A satellite receiver with a compass sits in a round plastic case on top of a quadcopter's mast. Please design the piece between case and mast.

The mast is a 4 mm round rod. Its end must stand 2 mm above your top face, since it enters the case to set the heading. The case's underside is flat over a 20 mm circle and lands on your top face with 0.5 mm of foam tape.

In flight the load is under 1 N. A pupil's hand may push with 5 N on the case's rim, 23 mm from the axis. The compass sits directly above, so nothing magnetic is allowed. The craft flies outdoors. One per craft, 1,000 a year.

Everything here is round about the rod, so the seat is turned from bar in one chucking, neck outward. Aluminium 6061 doesn't disturb the compass.

The top is a disc 18 mm across, which stays inside the case's 20 mm flat and gives the tape a broad ring. A 4.1 mm bore runs right through, so that the rod can stand out above. It leaves 0.05 mm a side for glue.

The seat is 9.5 mm high. A push of 5 N at 23 mm is 115 N mm, and the rod answers it with a pair of forces of about 18 N, two thirds of that height apart, which is little for the bond.

Below, the seat shrinks to a neck of 5.8 mm. A flare of 6.1 mm radius joins neck and disc. It supports the disc from beneath, so its rim can be only 1 mm thick.

The model, in build123d:

```python
"""Mast seat."""

from build123d import *

MAST_D = 4
MAST_SEAT_D, MAST_SEAT_H, MAST_SEAT_NECK, MAST_SEAT_RIM = 18, 9.5, 5.8, 1
MAST_HOLE = MAST_D + 0.1
MAST_SEAT_FLARE = (MAST_SEAT_D - MAST_SEAT_NECK) / 2

neck, r, under = MAST_SEAT_NECK / 2, MAST_SEAT_D / 2, MAST_SEAT_H - MAST_SEAT_RIM
with BuildPart() as seat:
    with BuildSketch(Plane.XZ):
        with BuildLine():
            Polyline((r, under), (r, MAST_SEAT_H), (MAST_HOLE / 2, MAST_SEAT_H), (MAST_HOLE / 2, 0), (neck, 0), (neck, under - MAST_SEAT_FLARE))
            RadiusArc((neck, under - MAST_SEAT_FLARE), (r, under), MAST_SEAT_FLARE)
        make_face()
    revolve(axis=Axis.Z)

result = seat.part
```
